The pilot of a small toy quadcopter must see which end is the front. A light on the circuit board shines forward, and this part brings it out through the nose as a blue spot.

The nose is split by a level seam into an upper and a lower half, and each half has half of the seat. The seat is a 2.4 mm bore through the nose's wall, which is 1 to 1.5 mm thick there, with open room behind it. The board's edge lies 4 mm behind the front face. The two halves are screwed together after your part is laid in.

It must not fall out or be pulled out by small fingers. Quantity: 200,000 a year.

A part that is laid into a split seat can hold itself by shape, with no glue. This one is a small round piece: a dome 3.1 mm across outside, a 2.2 mm neck in the bore and a 3.2 mm flange behind the wall. The flange is 0.8 mm wider than the bore, so it cannot be pulled through once the seam is closed. The neck has 0.1 mm of play all round and is 1.6 mm long, 0.1 mm more than the wall at its thickest.

It is injection-moulded in blue-tinted polycarbonate, which is clear enough to pass the light and tough enough for knocks on the nose. The mould parts through the axis, so the neck needs no slide. The gate is on the back of the flange, out of sight. The back ends 2.3 mm behind the front face and leaves 1.7 mm to the board.

The model, in build123d:

```python
"""Nose lens."""

import functools
from build123d import *

LENS_D = 3.1
LENS_NECK_D, LENS_NECK_L, LENS_FLANGE_D, LENS_FLANGE_L = 2.2, 1.6, 3.2, 0.7


@functools.cache
def make_nose_lens():
    """A dome on a neck; the seam closes round the neck, and the flange keeps it in.
    Drawn upright: z = 0 is the nose's front face, and +z points forward, out of the nose."""
    with BuildPart() as part:
        with BuildSketch(Plane.XZ):
            with BuildLine():
                back = -LENS_NECK_L - LENS_FLANGE_L
                Polyline((0, LENS_D * 0.45), (0, back), (LENS_FLANGE_D / 2, back), (LENS_FLANGE_D / 2, -LENS_NECK_L), (LENS_NECK_D / 2, -LENS_NECK_L), (LENS_NECK_D / 2, 0), (LENS_D / 2, 0))
                TangentArc((0, LENS_D * 0.45), (LENS_D / 2, 0), tangent=(1, 0))
            make_face()
        revolve(axis=Axis.Z)
    return part.part


result = make_nose_lens()
```
